- The large pulley of a robot's wheel drive, in the form of a ring that hangs on the wheel.
- Datum: the wheel's axis, in the belt's middle plane.
- Belt: SPZ section, on a datum diameter of 224 mm.
- Wheel: ten round pillars, 11 mm in diameter, on a radius of 94 mm. They stand in five pairs, 7° to each side of every spoke. Their feet end 9 mm outboard of the datum. An M5 screw comes through each and reaches 12 mm past its foot.
- Guard: the ring turns inside a 233 mm opening.
- Loads: 22 N m peak, and a belt pull of 400 N.
- Hands may touch it during belt changes.
- Two a year.

An SPZ belt on 224 mm needs a 38° groove, 11 mm deep, in a 228 mm outside diameter. That leaves 2.5 mm to the guard. Turning from thick aluminium tube gives a true groove and wastes little metal in the middle.

The ring must run true to the wheel, and screws alone would not centre it. So the outboard face has a recess 3 mm deep and 199.1 mm across, which fits round the pillars' outer circle of 199 mm. The 174 mm bore stays inside their inner circle of 177 mm, so every foot seats fully.

Ten holes tapped M5 run through the 17 mm below the recess, and 6.5 mm of metal remains between them and the groove's root. The peak torque puts only 22 / 0.094 / 10 = 23 N on each pillar. The corners of the bore, the rim's two outer corners and the groove's two lips are broken by 0.4 mm for the hands. Sharp lips would meet the fingers just where they lay the belt in. The break ends 0.4 mm down the flanks, well above the belt's datum line at 2 mm.

The part in CadQuery (millimetres):

```python
"""Belt ring.

The origin is on the wheel's axis in the ring's inboard face, 8 mm inboard of the belt's middle plane, and z points outboard.
"""

import math
import cadquery as cq

SIDES = (-1, 1)  # the two ways from a spoke
SPOKES = 5
LUG_R = 94
LUG_SPREAD = 7
LUG_ANGLES = [360 / SPOKES * k + way * LUG_SPREAD for k in range(SPOKES) for way in SIDES]
LEAD_IN = 0.5  # chamfer at the mouth of the recess
EDGE_BREAK = 0.4  # chamfer of cut edges that a hand meets
DATUM_W = 8.5
DATUM_DEPTH = 2
GROOVE_DEPTH = 11
RING_D, RING_BORE, RING_W, RING_GROOVE_Z, RING_GROOVE_ANGLE = 228, 174, 20, 8, 38
PILLAR_D = 11
REGISTER_DEPTH = 3
REGISTER_D, RING_SEAT = 2 * LUG_R + PILLAR_D + 0.1, RING_W - REGISTER_DEPTH  # a recess centres the ring on the pillars' feet


def polar(radius, angle):
    return radius * math.cos(math.radians(angle)), radius * math.sin(math.radians(angle))


def groove_points(diameter, angle, z, depth=GROOVE_DEPTH):
    """Corners (radius, z) of an SPZ groove, or of the belt that lies in it."""
    lean = math.tan(math.radians(angle / 2))
    top, root = DATUM_W / 2 + DATUM_DEPTH * lean, DATUM_W / 2 - (depth - DATUM_DEPTH) * lean
    return [(diameter / 2, z - top), (diameter / 2 - depth, z - root), (diameter / 2 - depth, z + root), (diameter / 2, z + top)]


def circles(part, *corners):
    """The edges of a round piece that lie at corners (radius, z) of its half section."""
    return part.edges("%CIRCLE").filter(
        lambda edge: any(math.dist((edge.radius(), edge.Center().z), corner) < 0.01 for corner in corners)
    )


LUG_SPOTS = [polar(LUG_R, angle) for angle in LUG_ANGLES]


def make_belt_ring():
    register, groove = REGISTER_D / 2, groove_points(RING_D, RING_GROOVE_ANGLE, RING_GROOVE_Z)
    ring = (
        cq.Workplane("XZ")
        .polyline([
            (RING_BORE / 2, 0), (RING_D / 2, 0), *groove, (RING_D / 2, RING_W),
            (register + LEAD_IN, RING_W), (register, RING_W - LEAD_IN), (register, RING_SEAT), (RING_BORE / 2, RING_SEAT),
        ])
        .close()
        .revolve(360, (0, 0, 0), (0, 1, 0))
    )
    lips = groove[0], groove[-1]  # where fingers lay the belt in
    ring = circles(
        ring, (RING_BORE / 2, 0), (RING_BORE / 2, RING_SEAT), (RING_D / 2, 0), (RING_D / 2, RING_W), *lips
    ).chamfer(EDGE_BREAK)
    holes = cq.Workplane("XY").pushPoints(LUG_SPOTS).circle(5 / 2).extrude(RING_SEAT)  # tapped M5
    return ring.cut(holes)


result = make_belt_ring()
```
